- Holds a lab clamp in a standard boss head, which grips it anywhere along its length: 13 mm outside, within 0.1 mm.
- At least 220 mm must stay free, and at most 290 mm fits the drawer.
- Front end, measured from its end face: it goes over a zinc stud 21.8 mm long, 10.9 mm in diameter, with six ribs 11.39 mm across. The stud has two curved grooves, top and bottom, 11.8 mm in and 0.4 mm deep. A 13 mm collar meets the end face.
- Rear end: takes a stock ribbed plug for 13 × 1 tube, 9 mm deep, fins 11.7 mm across.
- Load: 10 N, 99 mm in front of the front end.
- Wet bench, splashes.
- No more than 100 g.
- Nearest round stock in the shop: 13.5 mm. Yearly need: 20,000.

The 100 g limit rules out solid steel: 133 mm² of stainless over 254 mm is 266 g. A 304 tube with an 11.1 mm bore comes to 72 g and needs no plating against splashes. Gripped at its far end, it carries 10 N × 353 mm on a section modulus of 101 mm³, or 35 MPa.

It is sawn from 13.5 mm tube, ground centreless to 13 mm and faced. Both ends are chamfered 0.2 mm only after the grinding, which takes 0.25 mm off the radius, and after the front end is reamed. The length of 254 mm sits between the two limits.

The front end is reamed to 11.3 mm for 23 mm, a little deeper than the stud. That sets 0.09 mm of interference on the ribs and leaves a 0.85 mm wall, thin enough to crimp. After pressing, two creases 0.6 mm deep push the wall into the stud's grooves, so the joint does not rely on the press fit alone. The plug's fins bend back in the plain bore at the other end.

The model, in FreeCAD:

```python
"""Rod. x runs to the rear from the clamp's pivot; the rod's front end face is at x = 14.7."""

import FreeCAD as App
import Part
from FreeCAD import Vector

REAR_X = 14.5
COLLAR = 0.2  # a square seat for the rod's end
ROD_D, ROD_L = 13, 254
ROD_BORE, ROD_CHAMFER = 11.1, 0.2
SOCKET_D, SOCKET_L = 11.3, 23  # reamed for the stud
CRIMP_X, CRIMP_DEPTH, CRIMP_R, CRIMP_OFFSET = 26.5, 0.6, 0.8, 1.8
ROD_X, ROD_WALL = REAR_X + COLLAR, (ROD_D - SOCKET_D) / 2


def crimps(radius):
    # Two curved creases lock the rod in the stud's grooves
    ring_r = ROD_D / 2 - CRIMP_DEPTH + CRIMP_R + CRIMP_OFFSET
    ring = Part.makeTorus(ring_r, radius, Vector(CRIMP_X, 0, CRIMP_OFFSET), Vector(1, 0, 0))
    return [ring, ring.rotated(Vector(0, 0, 0), Vector(1, 0, 0), 180)]


def rod_blank():
    end_x = ROD_X + ROD_L
    outer_r, bore_r, socket_r = ROD_D / 2, ROD_BORE / 2, SOCKET_D / 2
    points = [
        (ROD_X, socket_r + ROD_CHAMFER),
        (ROD_X + ROD_CHAMFER, socket_r),
        (ROD_X + SOCKET_L, socket_r),
        (ROD_X + SOCKET_L, bore_r),
        (end_x - ROD_CHAMFER, bore_r),
        (end_x, bore_r + ROD_CHAMFER),
        (end_x, outer_r - ROD_CHAMFER),
        (end_x - ROD_CHAMFER, outer_r),
        (ROD_X + ROD_CHAMFER, outer_r),
        (ROD_X, outer_r - ROD_CHAMFER),
    ]
    profile = Part.makePolygon([Vector(x, r, 0) for x, r in points + points[:1]])
    return Part.Face(profile).revolve(Vector(0, 0, 0), Vector(1, 0, 0), 360)


tube, bulges, dents = rod_blank(), crimps(CRIMP_R + ROD_WALL), crimps(CRIMP_R)

# The bulges end halfway through the wall, so they show only inside the socket
envelope = Part.makeCylinder((SOCKET_D + ROD_WALL) / 2, ROD_L, Vector(ROD_X, 0, 0), Vector(1, 0, 0))
bulges = [bulge.common(envelope) for bulge in bulges]

result = tube.fuse(bulges).cut(dents)
Part.show(result)
```
